- Carries a cable trough beside a steel frame. Four arms share one trough; 80 are needed a year.
- Datum: the trough's outer edge, at its underside. Distances run inward, toward the frame.
- The trough is a 2 mm steel channel 150 mm wide. It lies on the arm from 0 to 150 mm and is held by two M4 screws from above, at 45 and 105 mm.
- A 6 mm steel gusset stands against the arm's side from 160 to 250 mm, its upper edge 6 mm below the datum as far as 235 mm. It carries the arm. The frame's face is at 255 mm.
- Load: 100 N down, at the middle of the trough.
- There is 60 mm of free height below the trough. Nuts can't be reached there once the machine is in place.
- Dust, sparks and workshop damp.

The gusset is steel and the joint is permanent, so a steel arm can simply be welded to it. I use S235 square tube, 30 x 30 mm, sawn to 250 mm. That covers the full trough width and the gusset, and stops 5 mm short of the frame.

The load acts 85 mm outside the gusset: 100 N × 85 mm = 8.5 N m. On a section modulus of about 2800 mm³ this is about 3 MPa, so strength doesn't set the wall.

The screws do. Since nuts can't be reached, the upper wall is tapped M4 in two places. A 4 mm wall gives 5.7 thread pitches. The 30 mm height uses half of the room below the trough.

CAD program (CadQuery, mm):

```python
"""Trough arm, about its middle: 125 mm inward of the trough's outer edge and 15 mm below its underside. x runs inward, z up."""

import cadquery as cq

TROUGH_W = 150
TROUGH_ARM = 30
TROUGH_ARM_L = 250
TROUGH_BOLTS = 60
TAPPED_WALL, TAPPED_R = 4, 6  # the upper wall takes the M4 threads for the trough's screws


def tube(width, height, wall, radius, length):
    outer = cq.Workplane("XY").box(length, width, height).edges("|X").fillet(radius)
    bore = cq.Workplane("XY").box(length, width - 2 * wall, height - 2 * wall).edges("|X").fillet(radius - wall)
    return outer.cut(bore)


arm = (
    tube(TROUGH_ARM, TROUGH_ARM, TAPPED_WALL, TAPPED_R, TROUGH_ARM_L)
    .copyWorkplane(cq.Workplane("XY", origin=(0, 0, TROUGH_ARM / 2)))
    .pushPoints([((TROUGH_W - TROUGH_ARM_L + s * TROUGH_BOLTS) / 2, 0) for s in (-1, 1)])
    .circle(4 / 2)
    .cutBlind(-TAPPED_WALL)
)

result = arm
```
